- Front cover of a humanoid robot's trunk, round its loudspeaker and light ring. It comes off for repairs.
- Datum: the speaker's centre, on the front face of the trunk's frame.
- Frame: M3 nuts at 61 and 76 mm either side, 39.5 up, and at 76 either side, 51 down.
- The trunk's floor ends 62 below and stands 3 ahead of the frame. Another cover starts 55.8 above, its face 10 ahead. The trunk is 168 wide.
- Light ring: Ø77, must show through; its front is 25 ahead of the frame.
- Its carrier, 52 wide and 96.4 tall, lies 12 to 16 ahead. Two M3 screw heads, 44 above and below centre, reach 22 ahead.
- The robot sometimes falls on its chest.
- Five are needed a year.

The speaker carrier stands well ahead of the frame, so the cover needs a boss there and can stay thin elsewhere. ABS is printed with the back on the bed and the boss upward; five a year justify no mould.

The boss is Ø104 with a Ø98 room inside, enough for the 96.4 mm carrier. Its front lies 24 mm ahead of the frame, so the light ring stands 1 mm proud through a Ø77.6 opening. Small pockets over the two screw heads leave 0.4 mm of air and a 1.6 mm skin.

Above the centre the panel is 10 mm deep, flush with the cover above. It is hollow except for bars at the four upper screws, whose heads sink 3 mm. Below, a 3 mm edge meets the floor flush and takes the two corner screws. The raised shield and the wings beside the boss are free shapes with skins of about 2 mm. In a flat fall the light ring, 1 mm proud, meets the floor before the cover does. How both take a fall is to be tested, with the ring and its carrier in place.

The model, in build123d:

```python
"""Lower chest panel. -y looks ahead and z is up; the speaker's centre, on the front face of the frame, lies at (0, -44, 114)."""

from collections import namedtuple
from build123d import *

X, Y, Z = Vector(1, 0, 0), Vector(0, 1, 0), Vector(0, 0, 1)
Thread = namedtuple("Thread", "pitch clear head socket flats nut")
THREADS = {2: Thread(0.4, 2.4, 3.8, 1.5, 4, 1.6), 2.5: Thread(0.45, 2.8, 4.5, 2, 5, 2), 3: Thread(0.5, 3.4, 5.5, 2.5, 5.5, 2.4)}  # ISO 4762, ISO 4032
PLAY = 0.3  # a side, round a servo or any other unit in a printed pocket
SKIN = 1.6  # walls of covers and hollows
TRUNK_X = 84
POST_X = 52
FRONT = (-44, -36)
FLOOR = (40, 52)
FLOOR_Y = (-47, 76)
CHEST_Y = -54
CHEST_SEAM = 169
CHEST_Z = 114
BOSS, BOSS_Y, WING_Y, WING_TOP, SHIELD_Y, SHIELD_BEVEL = 104, -68, -63, 146, -56, 9
DIFFUSER = 77
CARRIER_Y, CARRIER_REACH = (-60, -56), 44
Bolts = namedtuple("Bolts", "d length seats way nut entry sunk")


def grid(xs, ys, zs):
    return [(x, y, z) for x in xs for y in ys for z in zs]


def pair(half, middle=0):
    return (middle - half, middle + half)


CHEST_SCREW_X = (-76, -61, 61, 76)
LOWER_CHEST_BOLTS = Bolts(3, 12, grid(CHEST_SCREW_X, [CHEST_Y + 3], [153.5]), -Y, 9.4, Y, 3)
CORNER_BOLTS = Bolts(3, 12, grid(pair(76), [FLOOR_Y[0]], [63]), -Y, 7, Y, 0)
DIFFUSER_BOLTS = Bolts(3, 25, grid([0], [CARRIER_Y[0] - 3], pair(CARRIER_REACH, CHEST_Z)), -Y, 21.5, Y, 0)


def rect(us, vs, radius=0):
    with BuildSketch() as sketch:
        with Locations((sum(us) / 2, sum(vs) / 2)):
            Rectangle(abs(us[1] - us[0]), abs(vs[1] - vs[0]))
        if radius:
            fillet(sketch.vertices(), radius)
    return sketch.sketch


def discs(d, points=((0, 0),)):
    with BuildSketch() as sketch:
        with Locations(*points):
            Circle(d / 2)
    return sketch.sketch


def outline(points, radius=0):
    """A polygon; a third number at a point is that corner's own radius."""
    turn = sum(a[0] * b[1] - b[0] * a[1] for a, b in zip(points, [*points[1:], points[0]]))
    with BuildSketch() as sketch:
        Polygon(*[p[:2] for p in (points if turn > 0 else points[::-1])], align=None)
        for u, v, *own in points:
            if r := own[0] if own else radius:
                fillet(sketch.vertices().sort_by_distance((u, v, 0))[0], r)
    return sketch.sketch


def both_halves(points):
    """The outline that is symmetric about u = 0, from its points at u > 0."""
    return [*points, *[(-u, *rest) for u, *rest in points[::-1]]]


def pad(axis, span, sketch, mode=Mode.ADD):
    """Extrudes a sketch over a span of an axis. The sketch lies in (y, z) for X, (x, z) for Y and (x, y) for Z."""
    low, high = sorted(span)
    plane = Plane.YZ.offset(low) if axis == X else Plane.XZ.offset(-high) if axis == Y else Plane.XY.offset(low)
    extrude(plane * sketch, amount=high - low, dir=plane.z_dir, mode=mode)


def pocket(axis, span, sketch):
    pad(axis, span, sketch, Mode.SUBTRACT)


def block(xs, ys, zs):
    pad(Z, zs, rect(xs, ys))


def seat_plane(bolts, seat):
    return Plane(seat, x_dir=bolts.entry, z_dir=bolts.way) if abs(bolts.entry.dot(bolts.way)) < 0.5 else \
        Plane(seat, x_dir=Z if abs(bolts.way.Z) < 0.5 else Y, z_dir=bolts.way)


def bolt_holes(*tables, nuts=True):
    """Clearance holes and counterbores and, with nuts, the pockets or slots that trap them."""
    down, up = (Align.CENTER, Align.CENTER, Align.MAX), (Align.CENTER, Align.CENTER, Align.MIN)
    for bolts in tables:
        thread, planes = THREADS[bolts.d], [seat_plane(bolts, seat) for seat in bolts.seats]
        with Locations(*planes):
            Cylinder(thread.clear / 2, bolts.length + 1.5, align=down, mode=Mode.SUBTRACT)
            if bolts.sunk:
                Cylinder(thread.head / 2 + PLAY, bolts.sunk + 0.5, align=up, mode=Mode.SUBTRACT)
        if nuts:
            from_side, flats = abs(bolts.entry.dot(bolts.way)) < 0.5, thread.flats + 0.2
            with BuildSketch() as trap:
                RegularPolygon(flats / 2, 6, major_radius=False)
                if from_side:
                    Rectangle(8, flats, align=(Align.MIN, Align.CENTER))
            extrude([plane.offset(-bolts.nut) * trap.sketch.face() for plane in planes], amount=thread.nut + 0.3 if from_side else 8, dir=-bolts.way, mode=Mode.SUBTRACT)


bottom, centre, back = FLOOR[1] + 0.2, [(0, CHEST_Z)], FRONT[0]
face = lambda y, sketch: Plane.XZ.offset(-y) * sketch.face()
shield = lambda less: discs(2 * (TRUNK_X - 0.5 - less), centre) & rect(pair(TRUNK_X), (bottom + 0.5 + less, CHEST_Z + 2))
with BuildPart() as panel:
    block(pair(TRUNK_X), (FLOOR_Y[0], back), (bottom, CHEST_Z))
    block(pair(TRUNK_X), (CHEST_Y, back), (CHEST_Z, CHEST_SEAM))
    loft([face(FLOOR_Y[0], shield(0)), face(SHIELD_Y, shield(SHIELD_BEVEL))])
    loft([face(CHEST_Y, rect(pair(TRUNK_X), (CHEST_Z, WING_TOP + 4))), face(WING_Y, rect(pair(TRUNK_X - 12), (CHEST_Z, WING_TOP - 2)))])  # wings beside the boss
    loft([face(CHEST_Y, discs(BOSS, centre)), face(BOSS_Y + 3, discs(BOSS, centre)), face(BOSS_Y, discs(BOSS - 6, centre))], ruled=True)
    brow = outline(both_halves([(TRUNK_X - 2, CHEST_Z + 2), (TRUNK_X - 2, WING_TOP + 2), (POST_X + 4, WING_TOP + 2), (POST_X + 4, 159), (TRUNK_X - 2, 159), (TRUNK_X - 2, CHEST_SEAM - 2)]))
    for y, room in ((BOSS_Y + 2.4, discs(BOSS - 6, centre)), (WING_Y + 2, rect(pair(TRUNK_X - 13), (CHEST_Z + 2, WING_TOP - 4))), (SHIELD_Y + 2, shield(SHIELD_BEVEL + 1.5)),
                    (FLOOR_Y[0] - 2.5, shield(SHIELD_BEVEL / 2 + 1)), (CHEST_Y + 2, brow)):
        pocket(Y, (y, back), room)  # hollow from behind
    pocket(Y, (BOSS_Y, back), discs(DIFFUSER + 2 * PLAY, centre))
    pocket(Y, (BOSS_Y + SKIN, back), discs(7, [(x, z) for x, _, z in DIFFUSER_BOLTS.seats]))  # for the heads of the diffuser's screws
    bolt_holes(LOWER_CHEST_BOLTS, CORNER_BOLTS, nuts=False)

result = panel.part
```
